- Closes the outer side of a travelling housing on a litter box and serves as its control panel.
- Datum: the housing's inner face; x forward, z up from the ground, depth outward.
- Meets the inner shell at depth 33, along an outline x 3 to 179, z 20 to 177, with a rear ear to z 191.7. The shell has a rebate 2 mm deep.
- Screws come from inside at x 152, z 160, and from beneath at x 35 and 154, depth 27. All, the board's too, are thread-forming, 2.9 x 9.5 mm. The shell's tube for the first ends at depth 27.
- Circuit board: x 48 to 160, z 40 to 112, outer face at depth 35, six screws.
- Two 14 mm keys at x 85 and 110, z 70; 3 mm lamps 10.5 mm below them; a 3.4 x 13 mm light bar at x 64, z 70. The keys are one piece, with 2.5 mm holes for two pegs at x 77 and 118, z 96.
- A column slides up behind it, outer face at depth 29.6, and must not leave its guide. It rises 60 mm, through an opening in the shell's top, x 33.9 to 123 at the seam.
- The lift motor stands past the seam: its box, x 5.9 to 37.9, z 122.7 to 168.7, reaches depth 36.6, and its round can below that 37.8.
- Depth at most 55 mm. Cats brush and step on it.
- 30,000 a year.

This is the face the owner sees, so no screw may show on it. One screw enters from inside the housing, two from beneath, into lugs along the lower edge, and one from behind, into a lug at the upper rear corner. A lip 1.8 mm deep sits in the shell's rebate and lines up the seam.

I mould it in ABS with a 2.2 mm wall. The outer face bulges as a shallow pillow to depth 46, which stiffens it and leaves room for the board behind.

The board hangs on six 6 mm bosses, so panel, keys and electronics go on as one unit. The key holes are 14.6 mm, 0.3 mm clear all round, and the lamps and light bar have 0.1 mm. A 0.3 mm recess frames them.

Two ribs end at depth 29.9, only 0.3 mm off the column, and keep it on its guide. A strip beside the column shuts the rest of the opening in the top.

Without the rear lug, nothing holds the upper rear corner outward: the nearest other screw is about 150 mm away, and the lip only stops it sideways, so a push of the column on the rear rib can open the seam there. The lug is like the lower two and clears the top of the lift motor by about 1 mm. Its screw, a fourth 2.9 x 9.5 mm, goes through the shell's rear wall at z 173, depth 27. I ask the shell's designer for a 3.3 mm hole there, with a 6 mm spot face down to x 3.3. The lug's pilot hole costs the cover's mould a slide at the rear.

CAD program (build123d, mm):

```python
"""Near cover, drawn in side view: x forward, y the height above the ground, z the depth outward from the housing's inner face."""

import math
from build123d import *

CUT = Mode.SUBTRACT
DRAFT = 1.0
WALL = 2.2  # of the cover and the shell
PILOT = 2.3
BOSS = 6.4
MODULE = 1.5
PINION_TEETH = 16
PITCH_R = MODULE * PINION_TEETH / 2
BOARD_T = 1.6
REAR, HOUSING_Z, HOUSING_TOP, EAR_TOP = 3, 20, 177, 191.7
EAR = [(46, HOUSING_TOP, 12), (33.5, EAR_TOP, 14), (REAR, EAR_TOP, 17), (REAR, HOUSING_Z, 26)]
NEAR = dict(outline=[(179, HOUSING_Z, 16), (179, HOUSING_TOP, 36), *EAR], seam=33, crown=46, front=122, step=84, depth=29.6, cap=137.3, cap_screw=102, detent=93, screws=[(152, 160)], ribs=31)
PILLOW, PILLOW_R = 9, 17
LUG_XS, LUG_IN, LUG_TOP = (35, 154), 6, 31.5  # the covers' lower screws go in from beneath, this far from the seam
REAR_LUG_Y, REAR_LUG_X = 173, (REAR + WALL + 0.25, REAR + LUG_TOP - HOUSING_Z)  # just above the lift motor; its screw goes in from behind
LIFT_ROD = (24.5, 175)
RACK_X = LIFT_ROD[0] + PITCH_R
COLUMN_X = RACK_X + 1.25 * MODULE
KEYS, KEY_D, LAMP_Y, LAMP_D, LIGHT_BAR, PANEL = [(85, 70), (110, 70)], 14, 59.5, 3, (64, 70, 3.4, 13), (54, 124, 55.5, 81)
KEY_PEGS = [(77, 96), (118, 96)]
MAIN_BOARD, MAIN_Z = (48, 160, 40, 112), 33.4
MAIN_SCREWS = [(53, 45), (53, 107), (128, 45), (155, 107), (97.5, 79), (137, 80.5)]


def tan(degrees):
    return math.tan(math.radians(degrees))


def rect(x0, x1, y0, y1, r=0.0):
    (x0, x1), (y0, y1) = sorted((x0, x1)), sorted((y0, y1))
    return [(x0, y0, r), (x1, y0, r), (x1, y1, r), (x0, y1, r)]


def around(at, length, width, r=0.0):
    return rect(at[0] - length / 2, at[0] + length / 2, at[1] - width / 2, at[1] + width / 2, r)


def outline(corners, inset=0.0, z=0.0, plane=Plane.XY):
    """A sketch through corners (x, y, radius), taken anticlockwise and set in by inset."""
    points, turns = [Vector(x, y, z) for x, y, _ in corners], []
    for k, (point, (_, _, r)) in enumerate(zip(points, corners)):
        u, v = (point - points[k - 1]).normalized(), (points[(k + 1) % len(points)] - point).normalized()
        left, cosine = math.copysign(1, u.cross(v).Z), u.dot(v)
        point += Vector(-u.Y - v.Y, u.X + v.X) * (inset / (1 + cosine))
        r, half = r and max(r - left * inset, 0.2), math.acos(cosine) / 2
        turns.append((point - u * r * math.tan(half), point + (v - u).normalized() * r * (1 / math.cos(half) - 1), point + v * r * math.tan(half), r))
    edges = []
    for k, (start, middle, end, r) in enumerate(turns):
        if (start - turns[k - 1][2]).length > 1e-6:
            edges.append(Edge.make_line(turns[k - 1][2], start))
        if r:
            edges.append(Edge.make_three_point_arc(start, middle, end))
    return Face(Wire(edges)).moved(plane.location)


def prism(corners, z0, z1, draft=DRAFT, inset=0.0, plane=Plane.XY):
    """The outline at z0, drawn to z1 and narrowing by draft on the way."""
    first = outline(corners, inset, z0, plane)
    if not draft:
        return Solid.extrude(first, plane.z_dir * (z1 - z0))
    return Solid.make_loft([first.outer_wire(), outline(corners, inset + abs(z1 - z0) * tan(draft), z1, plane).outer_wire()], ruled=True)


def cone(at, d, z0, z1, draft=0.0, plane=Plane.XY):
    """A round of diameter d at z0, drawn to z1 and narrowing by draft on the way."""
    foot = Plane(plane.from_local_coords((*at, z0)), x_dir=plane.x_dir, z_dir=plane.z_dir * math.copysign(1, z1 - z0))
    return Solid.make_cone(d / 2, d / 2 - abs(z1 - z0) * tan(draft), abs(z1 - z0), foot) if draft else Solid.make_cylinder(d / 2, abs(z1 - z0), foot)


def pad(outlines, z0, z1, draft=DRAFT, mode=Mode.ADD, inset=0.0, plane=Plane.XY):
    """Feature: pads, ribs or pockets on one outline or several."""
    add([prism(c, z0, z1, draft, inset, plane) for c in (outlines if isinstance(outlines[0], list) else [outlines])], mode=mode)


def bosses(places, d, z0, z1, draft=DRAFT, mode=Mode.ADD, plane=Plane.XY):
    """Feature: round bosses."""
    add([cone(at, d, z0, z1, draft, plane) for at in places], mode=mode)


def holes(places, d, z0, z1, draft=0.0, plane=Plane.XY):
    """Feature: round holes from the mouth at z0."""
    bosses(places, d, z0, z1, draft, CUT, plane)


def pilot(at, z0, z1, d=PILOT, plane=Plane.XY):
    """The room of a pilot hole for a thread-forming screw, with its lead-in."""
    return cone(at, d + 0.1, z0, z1, 0.55, plane).fuse(cone(at, d + 0.8, z0, z0 + math.copysign(0.5, z1 - z0), 45, plane))


def pilots(places, z0, z1, d=PILOT, plane=Plane.XY):
    """Feature: pilot holes."""
    add([pilot(at, z0, z1, d, plane) for at in places], mode=CUT)


def rounded(solid, r, axis=Axis.Z, end=-1):
    """The solid with the edges of one end face rounded."""
    return solid.fillet(r, solid.faces().sort_by(axis)[end].edges())


def column_gap(side, z0, z1, play=0.0):
    """Where the column rises through the top of its housing."""
    return prism(rect(RACK_X - MODULE - 0.6 + play, side["front"] + 0.5 - play, 172, 200), z0, z1, -DRAFT if z1 > z0 else DRAFT)


LUG_Y = HOUSING_Z + WALL + 0.25


def lug_places(side):
    """x and depth of the screws in a housing's underside."""
    return [(x, side["seam"] - LUG_IN) for x in LUG_XS]


def cover_body(side, inset=0.0):
    """Straight at the seam, then a shallow pillow."""
    spread = PILLOW_R - math.sqrt(PILLOW_R**2 - (PILLOW_R - PILLOW) ** 2)
    pillow = rounded(prism(side["outline"], side["seam"] - 10, side["crown"] - inset, 0, inset - spread), PILLOW_R - inset)
    return (pillow & prism(side["outline"], side["seam"] - inset, side["crown"] + 1, DRAFT, inset)).solid()


side = NEAR

seam, inside, mid = side["seam"], side["crown"] - WALL, cover_body(side, WALL / 2).fuse(prism(side["outline"], 0, side["seam"], 0, WALL))
with BuildPart() as part:
    add(cover_body(side))
    pad(side["outline"], seam, seam - 1.8, inset=1.25)  # lip
    add(prism(side["outline"], seam, side["depth"] + 0.3, DRAFT, 0.05) & column_gap(side, seam, side["depth"], 0.1))  # shuts the gap beside the column
    add(cover_body(side, WALL).fuse(prism(side["outline"], seam - WALL, seam - 6, 0, WALL)), mode=CUT)
    add([prism(rect(x - 0.7, x + 0.7, MAIN_BOARD[3] + 8, 168), side["depth"] + 0.3, side["crown"], -0.6) & mid for x in (COLUMN_X + 14, side["front"] - 10)])  # hold the column on its guide
    add([cone(at, BOSS, seam - 6, side["crown"], -0.6) & mid for at in side["screws"]])
    pilots(side["screws"], seam - 6, side["crown"] - 4)
    add([prism(rect(x - 2.9, x + 2.9, LUG_Y, LUG_TOP), depth - 3, side["crown"], -DRAFT) & mid for x, depth in lug_places(side)])  # lugs
    pad([rect(x - 3.2, x + 3.2, HOUSING_Z + 1.6, LUG_Y + 1) for x in LUG_XS], seam - 1.8, seam + 1, -DRAFT)
    pilots(lug_places(side), -LUG_Y + 0.1, 1 - LUG_TOP, plane=Plane.XZ)
    if side is NEAR:
        add([prism(rect(*REAR_LUG_X, REAR_LUG_Y - 2.9, REAR_LUG_Y + 2.9), seam - LUG_IN - 3, side["crown"], -DRAFT) & mid])  # rear lug: holds the upper corner against the column's push
        pad(rect(REAR + 1.6, REAR_LUG_X[0] + 1, REAR_LUG_Y - 3.2, REAR_LUG_Y + 3.2), seam - 1.8, seam + 1, -DRAFT)
        pilots([(REAR_LUG_Y, seam - LUG_IN)], REAR_LUG_X[0] - 0.1, REAR_LUG_X[1] - 1, plane=Plane.YZ)
        bosses(MAIN_SCREWS, BOSS - 0.4, MAIN_Z + BOARD_T, inside + 0.5, -DRAFT)
        pilots(MAIN_SCREWS, MAIN_Z + BOARD_T, inside - 0.5)
        bosses(KEY_PEGS, 2.4, inside, inside - 3, 0)
        pad(rect(*PANEL, 8), side["crown"], side["crown"] - 0.3, 0, CUT)
        holes(KEYS, KEY_D + 0.6, inside, side["crown"])
        holes([(x, LAMP_Y) for x, _ in KEYS], LAMP_D + 0.2, inside, side["crown"])
        pad(around(LIGHT_BAR, LIGHT_BAR[2] + 0.2, LIGHT_BAR[3] + 0.2, 1.7), inside, side["crown"], 0, CUT)
    else:
        mirror(about=Plane.XY, mode=Mode.REPLACE)

result = part.part
```
